Behind the windows in a robot's front cover sits a panel that carries its controls. Measure forward from the robot's middle, sideways from its centre line, and up from the floor.

- Cover: its inner face is 457 forward at 68 up, bowed at R797, leaning back 2°. Its windows reach 168 up and 280 to each side, and are open below.
- Posts: faces 438 forward, 58 each side, M4 threads 104 and 152 up.
- Stop button: 112 left, 130 up, 22.3 mm hole, 39 mm tall. A steel bracket backs it, its face 413.5 forward.
- Start button: 112 right, 130 up, same hole.
- Depth camera: centred, 90 up, glass 45 x 13, screws 64 apart.
- Lights: beyond 231 each side, below 90 up.
- Contact bar: a flat wall that squeezes it fully stands 463 forward. No button may touch that wall.
- Deck: 183 up.

500 a year, with no trimming by hand.

The panel follows a bowed, leaning cover and needs a different depth for each device. Moulded ABS does this in one piece, with every opening finished.

The 3 mm skin lies 0.3 mm behind the cover. It reaches 294 mm to each side and 178 up, so it overlaps the windows at the sides and the top. The lower corners are cut away for the lights.

Each device sits in its own pocket. The stop button's floor is 417 forward, so its back is 0.5 mm from the bracket and a hard push goes into steel. The button's head then ends at 456, 7 mm clear of a wall that squeezes the bar. The start button needs less depth and sits at 438, the camera at 451. Four wells take the screws down to the posts.

The panel's ends lean on the deck. All screws sit 58 out, and on the right a bare skin would have no hold beyond them: a 10 N push 250 out would bend it in by 10 x 192³ / (3 x 2200 x 248) = 43 mm, or 26 mm if the start button's pocket is taken as rigid. So a rib is moulded behind each end, 284 out, where the cover hides any sink mark. Its nose rises 1 mm clear of the deck's edge, and its foot reaches under the deck, which keeps the end from twisting far. With the posts taken as mere rests and the rib as held from straight behind, the same push would bend the skin by 10 x 192² x 34² / (3 x 2200 x 248 x 226) = 1.2 mm, and one halfway between post and rib by 10 x 226³ / (48 x 2200 x 248) = 4.4 mm. But the deck's edge is turned 58° from straight ahead there, so it also shoves the rib outward and the curved end opens. Under the first push that doubles the bending moment, from 8.5 x 34 = 289 to 10.2 x 57 = 581 Nmm. With this and the play at the rib, either push bends the panel in by some 5 to 10 mm, depending on how firmly the posts hold it.

All pockets open forward with 2° of draft, and the ribs thin toward the back by half a degree a side, so the tool needs no slide. The pockets' corners are rounded by half a wall inside and a whole wall outside, which holds the thickness there to 3.6 mm; a sharp outside would make it 4.9. The ribs' roots are drawn sharp, where ABS cracks first, so the toolmaker is asked to round them by 0.5 mm. The panel's ends are rounded so that no sharp feather edge is left.

The part in CadQuery (millimetres):

```python
"""Front fascia."""

import math
import cadquery as cq

FRONT, REAR, LEFT, RIGHT = -1, 1, -1, 1
ENDS, SIDES = (FRONT, REAR), (LEFT, RIGHT)
HEIGHT = 300
BODY_PLAN, BAR_PROUD = (475, 325, 800, 150), 15  # over the contact bars, which stand proud at the ends and so touch first
COVER_PLAN = (BODY_PLAN[0] - BAR_PROUD, *BODY_PLAN[1:])
WALL, DRAFT, SEAM = 3, 2, 0.5
COVER_WELL = 11
BAND_Z0 = 68
FASCIA_SET, FASCIA_TIP = WALL + 0.3, 0.7  # the fascias lie behind the cover's wall
FASCIA_SPAN = (294, BAND_Z0, 178)  # half width, bottom, top
END_RIB_Y, END_RIB_DRAFT = 284, ((382, 1.1), (338, 0.7))  # distance from the middle, half thickness
END_RIB = [(380.4, 96), (340, 176), (340, 182), (361.5, 182.5), (361.5, 186.6), (369, 187), (375.8, 180)]  # forward, up: a foot under the deck, a nose before its edge, the front within the skin
LIGHT_Y = 231
LIGHT_Z = 90
STOP_POCKET = (-112, 130, 54, 54, 27, 417)
START_POCKET = (112, 130, 42, 42, 21, 438)
TOF_POCKET = (0, 90, 80, 28, 6, 451)
BUTTON_HOLE = 22.3  # IEC 60947-5-1 panel hole
TOF_WINDOW = (46, 14)
TOF_PITCH = 64
POST = 12
POST_CROSS_Z = (104, 152)
END_POST = (432, 58)
CLEAR = {3: 3.4, 4: 4.5, 5: 5.5, 6: 6.6, 8: 9}


def polar(r, degrees):
    return r * math.cos(math.radians(degrees)), r * math.sin(math.radians(degrees))


def corner_centre(sizes):
    length, width, bow, corner = sizes
    return length - bow + math.sqrt((bow - corner) ** 2 - (width - corner) ** 2), width - corner


def plan(sizes, inset=0):
    """Straight sides, bowed ends and round corners."""
    length, width, bow, corner = sizes
    (x, y), r = corner_centre(sizes), corner - inset
    u, v = polar(r, math.degrees(math.asin(y / (bow - corner))))
    outline = cq.Workplane("XY").moveTo(x, y + r)
    for s in ENDS:
        outline = (
            outline.lineTo(s * x, -s * (y + r))
            .tangentArcPoint((s * (x + u), -s * (y + v)), relative=False)
            .threePointArc((s * (length - inset), 0), (s * (x + u), s * (y + v)))
            .tangentArcPoint((s * x, s * (y + r)), relative=False)
        )
    return outline.close()


def box(xs, ys, zs):
    """A block between two values of each axis."""
    sizes = [abs(b - a) for a, b in (xs, ys, zs)]
    return cq.Workplane("XY").box(*sizes, centered=False).translate((min(xs), min(ys), min(zs)))


def blends(depth, wall=WALL):
    """Radii of a moulding's hollows and rims, taken so deep under its skin: half the wall inside each corner, a whole wall outside."""
    return (wall + depth) / 2, wall - depth / 2


def funnel(mouth, height, draft, floor, y, z):
    """A drafted pocket from its mouth in to its floor, so far from the middle."""
    plane = cq.Plane(origin=(-floor - height, y, z), xDir=(0, -1, 0), normal=(1, 0, 0))
    return cq.Workplane(plane).placeSketch(mouth).extrude(height, taper=draft)


def fascia_screws():
    return [(side * END_POST[1], z) for side in SIDES for z in POST_CROSS_Z]


def fascia_form(depth):
    """The solid behind a fascia's skin, with its pockets and screw wells."""
    inset = FASCIA_SET + depth - BAND_Z0 * math.tan(math.radians(DRAFT))
    pockets = [STOP_POCKET, TOF_POCKET, START_POCKET]
    pockets += [(y, z, COVER_WELL, COVER_WELL, COVER_WELL / 2, END_POST[0] + POST / 2 + WALL) for y, z in fascia_screws()]
    hollow, rim = blends(depth)
    grow = depth + 50 * math.tan(math.radians(DRAFT))
    form = plan(COVER_PLAN, inset).extrude(HEIGHT, taper=DRAFT)
    for y, z, width, height, corner, floor in pockets:
        if width == 2 * corner:
            mouth = cq.Sketch().circle(corner + grow)
        else:
            mouth = cq.Sketch().rect(width + 2 * grow, height + 2 * grow).vertices().fillet(corner + grow)
        room = funnel(mouth, 50, DRAFT, floor - depth, y, z)
        form = form.cut(room.faces(">X").edges().fillet(hollow))
    # the pockets' rims are the openings in the skin
    rims = [edge for face in form.faces().vals() for wire in face.innerWires() for edge in wire.Edges()]
    return form.newObject(rims).fillet(rim)


def fascia():
    half, z0, z1 = FASCIA_SPAN
    y, z = TOF_POCKET[:2]
    holes = (
        cq.Workplane("YZ", origin=(-500, 0, 0))
        .pushPoints(fascia_screws())
        .circle(CLEAR[4] / 2)
        .pushPoints([STOP_POCKET[:2], START_POCKET[:2]])
        .circle(BUTTON_HOLE / 2)
        .pushPoints([(y + side * TOF_PITCH / 2, z) for side in SIDES])
        .circle(CLEAR[3] / 2)
        .extrude(100)
    )
    window = cq.Workplane("YZ", origin=(-500, y, z)).rect(*TOF_WINDOW).extrude(100).edges("|X").fillet(4)
    return (
        fascia_form(0)
        .cut(fascia_form(WALL))
        .intersect(box((-340, -500), (-half, half), (z0, z1)))
        .cut(holes)
        .cut(window)
    )


def end_rib(side):
    """A rib behind an end of the skin, which leans on the deck; it thins toward the back."""
    y, ((x0, t0), (x1, t1)) = side * END_RIB_Y, END_RIB_DRAFT
    thickness = (
        cq.Workplane("XY")
        .polyline([(-x0, y - t0), (-x1, y - t1), (-x1, y + t1), (-x0, y + t0)])
        .close()
        .extrude(HEIGHT)
    )
    return (
        cq.Workplane("XZ", origin=(0, y, 0))
        .polyline([(-x, z) for x, z in END_RIB])
        .close()
        .extrude(WALL, both=True)
        .intersect(thickness)
    )


panel = fascia()
for side in SIDES:
    panel = panel.cut(box((-500, 0), (side * (LIGHT_Y - SEAM), side * 400), (0, LIGHT_Z)))
tips = [panel.faces(end).edges(">X").val() for end in ("<Y", ">Y")]
panel = panel.newObject(tips).fillet(FASCIA_TIP)  # no feather edges behind the cover
for side in SIDES:
    panel = panel.union(end_rib(side))  # a push on the ends goes into the deck

result = panel
```
